This shaft carries the powered lid of a cooking machine. Positions run along its axis from the hinge's middle, positive toward the drive.

- Two 15 mm bushes sit at 23.5 to 31.5 on either side.
- The lid's arm offers a flat seat 5.5 above the axis, from 2 to 19, with M4 threads at 6 and 15.
- A gear with a 12 mm bore turns loosely from 32.1 on. Its dogs push a 4 x 24 cross pin at 45.2.
- Beyond it a washer and disc spring, held by an M10 x 1 nut from 49.35, press the gear with 600 N toward the middle.
- A switch cam, bore 15, sits from -31.6 to -37.6 and needs a stop outside it.
- A 4.5 mm cable enters at the negative end and must leave into the arm before the seat.

The lifting torque peaks at 11.9 N m. The place is damp. 3,000 a year.

Most of this part is steps on one axis, so it is turned from 303 bar, which cuts well and resists the damp. Flats, holes and window are milled afterwards.

The body is 15 mm. Two flats, 11 mm apart, run from 1 to 21: one lies on the arm's seat, the other takes the heads of two M4 screws through 4.5 mm holes.

At 32.1 the shaft steps down to 12 mm, and that shoulder takes the spring's push through the gear. The smallest section that carries the torque is at the 4 mm pin hole: with the hole taken out, 11.9 N m gives about 50 MPa in shear. The M10 x 1 thread follows, behind a relief 1.5 mm wide.

The other half carries no drive torque, so it can be hollow. An 8 mm bore leads the cable in, and a window 16 x 8 between -18 and -2 lets it out into the arm. A groove beside the cam takes a 12 mm E-clip.

The part in FreeCAD (millimetres):

```python
"""Hinge shaft. Hollow at the left for the harness, with flats for the arm; at the right the gear's journal, a hole for the cross pin and a thread for the spring's nut"""

import FreeCAD as App
import Part
from FreeCAD import Vector

GEAR_W = 32.1
DOG_TOP = 15.3
PIN_D = 4
WASHER_T = 1
SPRING_FITTED = 0.95
HINGE_D = 15
HINGE_END = (-40.5, 55.5)
GEAR_SEAT = 12
HINGE_BORE = 8
PIN_W, NUT_W = GEAR_W + DOG_TOP - PIN_D / 2 - 0.2, GEAR_W + DOG_TOP + WASHER_T + SPRING_FITTED
HINGE_THREAD, THREAD_RELIEF = (10, 1), 1.5
SHAFT_FLAT, SHAFT_FLAT_X, SHAFT_SCREWS, SHAFT_WINDOW = 5.5, (1, 21), (6, 15), (-18, -2, 8)
CAM_W = -31.6
CAM_T = 6


def block(x0, x1, y0, y1, z0, z1):
    return Part.makeBox(x1 - x0, y1 - y0, z1 - z0, Vector(x0, y0, z0))


def hole(d, z):
    return Part.makeCylinder(d / 2, 16, Vector(0, -8, z), Vector(0, 1, 0))


def turned(*corners):
    """Revolves a half section (radius, z) about the z axis."""
    points = [Vector(r, 0, z) for r, z in corners]
    face = Part.Face(Part.makePolygon(points + points[:1]))
    return face.revolve(Vector(0, 0, 0), Vector(0, 0, 1), 360)


def slot(z0, z1, width):
    r = width / 2
    a, b = Vector(0, r, z0 + r), Vector(0, r, z1 - r)
    c, d = Vector(0, -r, z1 - r), Vector(0, -r, z0 + r)
    return Part.Face(Part.Wire([
        Part.LineSegment(a, b).toShape(),
        Part.Arc(b, Vector(0, 0, z1), c).toShape(),
        Part.LineSegment(c, d).toShape(),
        Part.Arc(d, Vector(0, 0, z0), a).toShape()]))


def hinge_shaft_section():
    r, seat, (left, right) = HINGE_D / 2 - 0.02, GEAR_SEAT / 2 - 0.02, HINGE_END
    cam_clip, crest = CAM_W - CAM_T, HINGE_THREAD[0] / 2
    return [(r - 0.5, left), (r, left + 0.5), (r, cam_clip - 1.35), (6, cam_clip - 1.35), (6, cam_clip), (r, cam_clip), (r, GEAR_W - 0.3), (r - 0.3, GEAR_W), (seat, GEAR_W),
            (seat, NUT_W), (crest - 0.8, NUT_W), (crest - 0.8, NUT_W + THREAD_RELIEF), (crest, NUT_W + THREAD_RELIEF), (crest, right - 0.7), (crest - 0.7, right)]


left, right = HINGE_END
w0, w1, width = SHAFT_WINDOW

shaft = turned((HINGE_BORE / 2, left), *hinge_shaft_section(), (0, right), (0, w1 + 1.45), (HINGE_BORE / 2, w1))
shaft = shaft.cut(block(-8, 8, -8, -SHAFT_FLAT, *SHAFT_FLAT_X))
shaft = shaft.cut(block(-8, 8, SHAFT_FLAT, 8, *SHAFT_FLAT_X))
for w in SHAFT_SCREWS:
    shaft = shaft.cut(hole(4.5, w))
shaft = shaft.cut(slot(w0, w1, width).extrude(Vector(-8, 0, 0)))
shaft = shaft.cut(hole(PIN_D, PIN_W))

result = shaft.removeSplitter()
Part.show(result)
```
